Design the bracket that holds a roller post out beyond the edge of a 5 mm acrylic base plate. The roller guides a slowly turning ring.

Take the foot's centre on the plate as datum, x outward, z up. The plate has two 4 mm locating holes at y ±6 and two 4.5 mm holes for M4 screws from below at y ±15. Its outer edge is straight at x 9 between y ±25, and slants back by 34° on either side. The post's axis is at x 55. Its 8.95 mm spigot reaches down to z 73.8, and a 20 mm metal seat round it rests on you at z 84.5. An M5 bolt with a 15 mm washer pulls up against your underside at z 73 with 2 kN. The roller turns from z 87 up.

The roller pushes outward with up to 150 N at z 100; a plate also holds the post at z 151. Indoors, 8 a year.

The post stands 55 mm out from the foot's centre, so the shape has to sweep outward as it rises. At 8 a year, that curve is cheapest printed in PA12 powder, which also allows a hollow with no cutter access.

The foot is 46 mm wide, for spread within the plate's edge, and the wall narrows as it climbs into a horn. It is hollowed from the open back, and loose powder falls out there. That leaves roughly 3.5 to 4 mm of wall at the sides, and about 2.6 mm, measured square to the surface, where the horn's underside slopes; PA12 powder still prints that soundly. The horn stops at x 47 below the boss, just clear of the bolt's washer.

The boss is 26 mm across and 13 mm high. Under the washer, 2 kN on the ring between 15 and 9 mm is about 18 MPa, which solid nylon carries. The post's hole is printed small and reamed to 9 mm, since a print alone wouldn't place the post well enough. A shallow recess takes the seat. Two 3.7 mm pegs locate the foot, and 5.6 mm holes take heat-set M4 inserts.

CAD program (CadQuery, mm):

```python
"""Bracket. A flared wall whose outer face sweeps out into a horn under the post."""

import cadquery as cq

BASE_Z = 61
BASE_T = 5
DECK = BASE_Z + BASE_T
BRACKET_R, BRACKET_H, BRACKET_BACK, BRACKET_WALL, BOSS_D, BOSS_H = 135, 86, -7, 12, 26, 13
BRACKET_ROWS = [(0, 46, 8), (12, 41, 9), (30, 35, 12), (46, 31, 17), (58, 29, 24), (67, 28, 34), (73, 27, 47)]  # height, width, reach of the horn
BRACKET_ROOM = [(13, 33, 5.5), (30, 28, 8.5), (46, 24, 13.5), (58, 22, 20), (68, 21, 30), (76, 20, 41), (82.5, 20, 43)]
BRACKET_SCREW_Y, INSERT = 15, {3: (4, 4), 4: (5.6, 8)}  # an insert's hole and length
BRACKET_PEG_Y, PEG_D, PEG_H = 6, 4, 3  # two pegs place the foot; the diameter is their hole's
POST_R = 190
POST_SEATS = (9, 8)
SEAT_D = 20
SEAT_T = 2
SEAT_STEP = (11, 0.5)
ROLLER_Z = DECK + BRACKET_H + 1


def both(size):
    return -size / 2, size / 2


def horn_section(height, width, reach, back):
    """A level cut through the bracket: a flat back and a rounded nose."""
    side_x = min(BRACKET_BACK + BRACKET_WALL, reach - 3)
    return (
        cq.Workplane("XY", origin=(0, 0, height))
        .moveTo(side_x, width / 2)
        .lineTo(back, width / 2)
        .lineTo(back, -width / 2)
        .lineTo(side_x, -width / 2)
        .bezier([(side_x, -width / 2), ((side_x + reach) / 2, -width / 2), (reach, -width / 4), (reach, 0)])
        .bezier([(reach, 0), (reach, width / 4), ((side_x + reach) / 2, width / 2), (side_x, width / 2)])
        .wire()
        .val()
    )


SEAT_Z = ROLLER_Z - SEAT_STEP[1] - SEAT_T

post_x = POST_R - BRACKET_R
horn = cq.Solid.makeLoft([horn_section(*row, BRACKET_BACK) for row in BRACKET_ROWS])
boss = (
    cq.Workplane("XY", origin=(0, 0, BRACKET_H - BOSS_H))
    .moveTo(post_x, BOSS_D / 2)
    .lineTo(BRACKET_BACK, BOSS_D / 2 + 1)
    .lineTo(BRACKET_BACK, -BOSS_D / 2 - 1)
    .lineTo(post_x, -BOSS_D / 2)
    .threePointArc((post_x + BOSS_D / 2, 0), (post_x, BOSS_D / 2))
    .close()
    .extrude(BOSS_H)
)
room = cq.Solid.makeLoft([horn_section(*row, BRACKET_BACK - 1) for row in BRACKET_ROOM], True)
pegs = (
    cq.Workplane("XY")
    .pushPoints([(0, y) for y in both(2 * BRACKET_PEG_Y)])
    .circle(PEG_D / 2 - 0.15)
    .extrude(-PEG_H)
)
inserts = (
    cq.Workplane("XY")
    .pushPoints([(0, y) for y in both(2 * BRACKET_SCREW_Y)])
    .circle(INSERT[4][0] / 2)
    .extrude(INSERT[4][1] + 2)
)

bracket = (
    cq.Workplane(obj=horn)
    .union(boss)
    .cut(cq.Workplane(obj=room))
    .copyWorkplane(cq.Workplane("XY", origin=(0, 0, BRACKET_H)))
    .pushPoints([(post_x, 0)])
    .cboreHole(POST_SEATS[0], SEAT_D + 0.6, DECK + BRACKET_H - SEAT_Z, depth=BOSS_H)
    .union(pegs)
    .edges("<Z")
    .chamfer(0.5)
    .cut(inserts)
)

result = bracket
```
